A stereo pair of cameras rides on the tilting head of a rover, and the member that joins them sets how well the pair keeps its aim. Its underside rests on the head's bracket, 40 mm fore and aft by 56 across, with four M4 threads at ±12 and ±18 from the centre. Each 260 g camera hangs from the same underside, 272 mm to the left or right of that centre, and is 44 wide; its two M4 threads lie 6 ahead of and 12 behind the centre line. The tilt drive gives 2.5 N m about an axis 36 below the underside. One is built a year, for use outdoors.

What counts is sag and twist between the cameras, so I want one straight piece with both seats on the same face. A flat bar of 6061-T6, 40 × 8, comes straight from stock. It is sawn to 610 and drilled in a jig, with no weld to pull it out of line.

The width matches the bracket. With 8 mm of thickness, a camera's 2.6 N at 244 mm from the bracket's edge bends the bar by 0.1 mm; at 4 mm it would be eight times that. The ends reach 11 mm past the cameras.

Bar and cameras weigh 1.05 kg. Even with all of it at the bar's height, 40 mm above the axis, that is 0.4 N m, well within the drive's 2.5.

The eight holes are 4.5, plain through, with the screws put in from above.

CAD program (CadQuery, mm):

```python
"""Camera bar. The origin lies on the tilt axis, 36 below the middle of the underside; x runs to the rear, y across and z up."""

import cadquery as cq

CLEAR = {2.5: 2.9, 3: 3.4, 4: 4.5, 5: 5.5, 6: 6.6, 8: 9, 10: 11, 12: 13.5}  # ISO 273, medium


def pm(v, about=0):
    return (about - v, about + v)


BRACKET_TOP = 36
CAMERA_BAR = (40, 610, 8)
CAMERAS_Y = pm(272)
BRACKET_SCREWS = [(x, y) for x in pm(12) for y in pm(18)]
CAMERA_SCREWS = [(x, y) for y in CAMERAS_Y for x in (-6, 12)]

bar = (
    cq.Workplane("XY", origin=(0, 0, BRACKET_TOP))
    .rect(CAMERA_BAR[0], CAMERA_BAR[1])
    .pushPoints(BRACKET_SCREWS + CAMERA_SCREWS)
    .circle(CLEAR[4] / 2)
    .extrude(CAMERA_BAR[2])
)

result = bar
```
